Parked on a water purifier, a dispensing gun hangs by trunnions in a thin sheet channel, and needs a stiff support that keeps its barrel upright and carries its load back to the pivot. The support lies on the channel's floor, which is flat over 28 mm of width and ends 73 mm out from the pivot, an M5 stud under a 20 mm friction washer; the trunnions are 55 mm out and 18.5 mm above the floor, and the 20.5 mm barrel comes down from above at 62.5 mm, with a nozzle below it whose last 11 mm are at most 10.5 mm across and should be free to leave forwards. Expect 20 N pressing down 122.5 mm from the pivot, splashes and 70% ethanol, and 2,000 pieces a year.

A flat plate can do both jobs, so this is 6 mm 5052 aluminium, laser-cut, drilled and tapped. The hand's moment at the pivot is 20 x 122.5 = 2,450 N mm. Across the 5.1 mm stud hole the 28 mm plate has a modulus of 137 mm³, so it sees 18 MPa even if it carries everything alone.

The seat is a keyhole of 20.9 mm, 0.2 mm clear of the barrel all round. Its mouth is 14.4 mm wide: the barrel can't slip out forwards, but the nozzle's tip can, so the gun needn't be lifted until the tip is above the plate. Leaning on the gun presses the barrel against the closed side of the seat, not against the horns.

Two M2 threads hold the plate to the channel near the horns' tips, 68 mm out. Right beside the seat only 3.55 mm of width is left, which would give a 2 mm hole walls of under 0.8 mm. Behind the pivot only a half-round eye of the washer's 10 mm radius remains.

CAD program (OpenSCAD, mm):

```openscad
// Fork. The holder's backbone, from the pivot to the seat that keeps the barrel upright.

$fn = 96;

SIDES = [-1, 1];
HOLDER_L = 73;
HOLDER_W = 34;
HOLDER_T = 1.5;
EYE_R = 10;
PIVOT_D = 5;
// the barrel's place, its room all round in the fork, and the gap between the fork's horns before that room is added on each side
DOCK = 62.5;
DOCK_PLAY = 0.2;
MOUTH = 14;
FORK_W = HOLDER_W - 4 * HOLDER_T;
FORK_H = 6;
FORK_SCREWS = [for (s = SIDES) [68, 11.7 * s]];
COLLAR_D = 20.5;
HORN_R = 0.8;  // rounding of the horns' corners

// A keyhole: the barrel drops in from above, and only the nozzle's tip passes between the horns.
module dock_seat(play) {
    translate([DOCK, 0]) {
        circle(COLLAR_D / 2 + play);
        translate([0, -MOUTH / 2 - play])
            square([COLLAR_D, MOUTH + 2 * play]);
    }
}

module bar(length) {
    translate([0, -FORK_W / 2])
        square([length, FORK_W]);
}

module plan() {
    difference() {
        union() {
            offset(r = HORN_R) offset(delta = -HORN_R)
                difference() {
                    bar(HOLDER_L);
                    dock_seat(DOCK_PLAY);
                }
            bar(DOCK / 2);  // the corners at the pivot's end stay sharp
            circle(EYE_R);
        }
        circle(PIVOT_D / 2 + 0.05);
        for (p = FORK_SCREWS)
            translate(p) circle(1);
    }
}

linear_extrude(height = FORK_H)
    plan();
```
